Power, signals and air enter the robot through one plate at the rear of its base; please design it. Datum: the base's underside and centre line, seen from outside, right positive.

- Window behind the plate: 236 wide, 260 high, middle 170 up. Six M6 tapped holes at 29 and 311 up, at 0 and ±129. The face is flat to ±144 and up to 349.
- Three connector sockets at -88, -24 and +40, all 98 up. Each has a back 32 × 82 that passes through, a flange 43 × 115, and four M4 screws on 32 × 103.
- Air union with an M16 body at +92, 98 up.
- Circuit board inside, on M3 standoffs at ±60, 193 and 263 up.

Each socket with its hood weighs 0.75 kg, and stiff cables hang from it. The sockets carry 200 V; the base is earthed by a lead of its own. Fitters reach only the outside once the plate is on. Dusty hall; 300 a year.

Once the plate is on, nobody can hold a nut behind it, so the plate itself carries the socket and standoff threads. That sets the thickness: 4.76 mm gives an M4 screw 6.8 turns of thread, where a 3.04 mm plate would give 4.3.

It is laser cut from S235 and tapped in a jig. The outline of 280 × 304 mm laps the window by 22 mm and stays on the flat face. Socket openings are 35 × 86 mm, which leaves 1.5 to 2 mm round each socket's back and is well covered by its flange. The air union gets a 16.5 mm hole, and six 6.6 mm holes take the fixing screws. The outer edges are broken by 0.5 mm, since the plate is handled with all its wiring on. It is painted with the threads masked. Paint all round the fixing holes would leave the plate without a sure earth, and a loose power core could make it live. So a ring 14 mm across is also masked round one fixing hole, on the outer face, and a toothed M6 washer under that screw's head joins the plate to the earthed base.

The model, in CadQuery:

```python
"""Connector plate."""

import cadquery as cq

EDGE_BREAK = 0.5
T5 = 4.76
CLEARANCE = {3: 3.4, 4: 4.5, 5: 5.5, 6: 6.6, 8: 9, 10: 11, 12: 13.5, 16: 17.5, 20: 22}
REAR_WINDOW = (236, 260, 170)
COVER_LAP = 22
HOOD_Y, HOOD_Z, HOOD_SIZE, HOOD_SCREWS = (-88, -24, 40), 98, (43, 93, 106), (32, 103)  # hoods of size 16 B: wide, high, long
AIR_INLET = (92, HOOD_Z)
AIR_THREAD = 16
BOARD_SCREWS = (120, 70)
BOARD_Z = 228


def grid(wide, high, middle=(0, 0)):
    return [(middle[0] + i * wide / 2, middle[1] + k * high / 2) for i in (-1, 1) for k in (-1, 1)]


def cover_screws(window):
    wide, high, z = window
    return [(i * (wide + COVER_LAP) / 2, z + k * (high + COVER_LAP) / 2) for i in (-1, 0, 1) for k in (-1, 1)]


wide, high, z = REAR_WINDOW

sockets = (
    cq.Workplane("XY")
    .pushPoints([(y, HOOD_Z) for y in HOOD_Y])
    .rect(HOOD_SIZE[0] - 8, HOOD_SIZE[1] - 7)
    .extrude(T5)
    .edges("|Z")
    .fillet(3)
)

# Painted, but for the threads and a ring 14 across round one fixing hole on the outer face, where a toothed washer earths the plate
result = (
    cq.Workplane("XY")
    .moveTo(0, z)
    .rect(wide + 2 * COVER_LAP, high + 2 * COVER_LAP)
    .extrude(T5)
    .edges("|Z")
    .fillet(8)
    .faces("|Z")
    .edges()
    .chamfer(EDGE_BREAK)
    .cut(sockets)
    .faces(">Z")
    .workplane(origin=(0, 0, T5))
    .pushPoints(cover_screws(REAR_WINDOW))
    .hole(CLEARANCE[6])
    .pushPoints([AIR_INLET])
    .hole(AIR_THREAD + 0.5)
    # socket screw holes
    .pushPoints([p for y in HOOD_Y for p in grid(*HOOD_SCREWS, (y, HOOD_Z))])
    .hole(4)
    # standoff holes
    .pushPoints(grid(*BOARD_SCREWS, (0, BOARD_Z)))
    .hole(3)
)
```
